This is the main part of the air valve in a prosthetic socket: it lets air out at each step, and lets air in when a button is pressed. Heights run outwards from the socket's boss. The seat around it has an M26 x 1.5 thread from -8 to -0.5, a smooth 26.4 mm bore from there to +1.7 and a flange face at +2.5; an O-ring of 24 x 1.5 mm seals between them. The acetal button is 14 mm across, with its underside at +7.5, a 5.8 mm stem and 2 mm of travel. Its spring is 10.5 mm across and 8.5 mm long. A poppet, 13 mm across with an 8 x 1.5 mm O-ring, closes upwards against a face at -5. A duckbill check valve, 3.2 mm across and 5 mm long, enters from the inner end at -8. The wearer screws the part in and out by hand; it may reach 40 mm across and +12. Yearly need: 200.

Nearly everything here is round about one axis, so I turn the body from acetal rod, which takes a clean thread. The button is acetal too, and acetal can squeak and wear against itself; with 0.3 mm of play all round and only a press now and then, that does no harm. Scoops and air holes are milled afterwards.

From outside inwards, a 14.6 mm bore guides the button and ends at +5.5, which stops it after 2 mm. An 11.6 mm bore holds the spring on a floor at -1. A 7.4 mm throat leaves air room round the stem. The poppet closes against the throat's inner face, inside a 14.4 mm recess.

Two 3 mm vents beside the button join the spring room to the open air. The duckbill's 3 mm hole runs up from the inner end and breaks into one vent between +1 and +3, so outgoing air needs no opening of its own.

The head is 33 mm across. Two scoops, 4 mm deep, leave a 21 mm bar for finger and thumb. A 24 mm neck carries the O-ring.

The part in build123d (millimetres):

```python
"""Valve body."""

import math
from collections import namedtuple
from build123d import *

SIDES = (1, -1)  # either side of the axis
PITCH = {2: 0.4, 2.5: 0.45, 3: 0.5, 4: 0.7, 5: 0.8, 6: 1, 8: 1.25, 10: 1.5}
UP = (0, 0, 1)
DOWN = (0, 0, -1)
Bore = namedtuple("Bore", "at way d depth kind sink through", defaults=("drill", 0, False))


def arc(u, v, radius):
    return (u, v, 0, radius)


def polar(radius, degrees, about=(0, 0)):
    return (about[0] + radius * math.cos(math.radians(degrees)), about[1] + radius * math.sin(math.radians(degrees)))


def slant(origin, degrees, along, across=0):
    """A place along a slanted line, and to the left of it."""
    return polar(across, degrees + 90, polar(along, degrees, origin))


def leg(hypotenuse, other):
    return math.sqrt(hypotenuse**2 - other**2)


VALVE_THREAD = 26
VALVE_DEPTH = 8
VALVE_FLANGE = 2.5
VALVE_HEAD_R, VALVE_TOP, VALVE_ROOM_R, VALVE_THROAT_R, VALVE_SKIRT_R, VALVE_FACE = 16.5, 9, 7.3, 3.7, 7.2, -5
VALVE_NECK_R = 12
VALVE_NECK = 2.65
VALVE_SPRING_FLOOR = -1
VALVE_SPRING_R = 5.8
VALVE_STROKE = 2
BUTTON_Z = 7.5
VALVE_BODY_PROFILE = [(VALVE_THROAT_R, VALVE_FACE), (VALVE_SKIRT_R, VALVE_FACE), (VALVE_SKIRT_R, -VALVE_DEPTH), (VALVE_THREAD / 2 - 0.8, -VALVE_DEPTH), (VALVE_THREAD / 2, 0.8 - VALVE_DEPTH),
                      (VALVE_THREAD / 2, VALVE_FLANGE - VALVE_NECK), (VALVE_NECK_R, VALVE_FLANGE - VALVE_NECK), (VALVE_NECK_R, VALVE_FLANGE),
                      (VALVE_HEAD_R, VALVE_FLANGE), (VALVE_HEAD_R, VALVE_TOP - 1.5), arc(VALVE_HEAD_R - 1.5, VALVE_TOP, 1.5), (VALVE_ROOM_R, VALVE_TOP), (VALVE_ROOM_R, BUTTON_Z - VALVE_STROKE),
                      (VALVE_SPRING_R, BUTTON_Z - VALVE_STROKE), (VALVE_SPRING_R, VALVE_SPRING_FLOOR), (VALVE_THROAT_R, VALVE_SPRING_FLOOR)]
VALVE_GRIP_R, VALVE_GRIP_AT, VALVE_GRIP_DEPTH = 22, 32.5, 4  # two finger scoops
VALVE_VENTS = [Bore((0, s * 6.9, VALVE_TOP), DOWN, 3, 8) for s in SIDES]
DUCKBILL_AT = (0, 9.4, -VALVE_DEPTH)
VALVE_OUTLET = [Bore(DUCKBILL_AT, UP, 3, 11)]


def segments(points, closed=True):
    """An outline as (start, end, radius) pieces; radius 0 is a line."""
    spots, out = [Vector(*p[:2]) for p in points], []
    for k, p in enumerate(points):
        here = spots[k]
        if len(p) == 3 and p[2]:
            a, b = (spots[k - 1] - here).normalized(), (spots[(k + 1) % len(spots)] - here).normalized()
            back = p[2] / math.tan(math.radians(a.get_angle(b)) / 2)
            out += [(here + a * back, 0), (here + b * back, math.copysign(p[2], b.cross(a).Z))]
        else:
            out.append((here, p[3] if len(p) == 4 else 0))
    pairs = zip(out, out[1:] + out[:1] * closed)
    return [((a.X, a.Y), (b.X, b.Y), r) for (a, _), (b, r) in pairs if (a - b).length > 1e-6]


def arc_middle(a, b, radius):
    half = math.dist(a, b) / 2
    rise = math.copysign(abs(radius) - leg(max(abs(radius), half), half), radius)
    return slant(a, math.degrees(math.atan2(b[1] - a[1], b[0] - a[0])), half, -rise)


def sketch(points, plane=Plane.XZ):
    edges = [Edge.make_three_point_arc(a, arc_middle(a, b, r), b) if r else Edge.make_line(a, b) for a, b, r in segments(points)]
    return plane * Face(Wire(edges))


def pilot(hole):
    """Diameter and depth of the drill that comes before a tap or reamer."""
    if hole.kind == "tap":
        return round(hole.d - PITCH[hole.d] + 0.001, 2 if hole.d < 3 else 1), hole.depth + 1.6 * PITCH[hole.d]
    return (round(hole.d - 0.2, 1), hole.depth + 0.6) if hole.kind == "ream" else (hole.d, hole.depth)


def cutters(holes):
    """The room of each hole, with its pilot, drill point and countersink."""
    out = []
    for hole in holes:
        r, (small, deep) = hole.d / 2, pilot(hole)
        mouth = [(0, 0), (hole.sink / 2, 0), (r, hole.sink / 2 - r)] if hole.sink else [(0, 0), (r, 0)]
        point = small / 2 / math.tan(math.radians(59))
        floor = [(0, hole.depth)] if hole.through or hole.kind == "flat" else [(small / 2, hole.depth), (small / 2, deep), (0, deep + point)]
        out.append(Plane(hole.at, z_dir=hole.way) * Solid.revolve(sketch([*mouth, (r, hole.depth), *floor]), 360, Axis.Z))
    return out


with BuildPart() as body:
    revolve(sketch(VALVE_BODY_PROFILE), Axis.Z)
    with BuildSketch(Plane.XY.offset(VALVE_TOP)):
        with PolarLocations(VALVE_GRIP_AT, 2):
            Circle(VALVE_GRIP_R)
    extrude(amount=-VALVE_GRIP_DEPTH, mode=Mode.SUBTRACT)
    add(cutters(VALVE_VENTS + VALVE_OUTLET), mode=Mode.SUBTRACT)

result = body.part
```
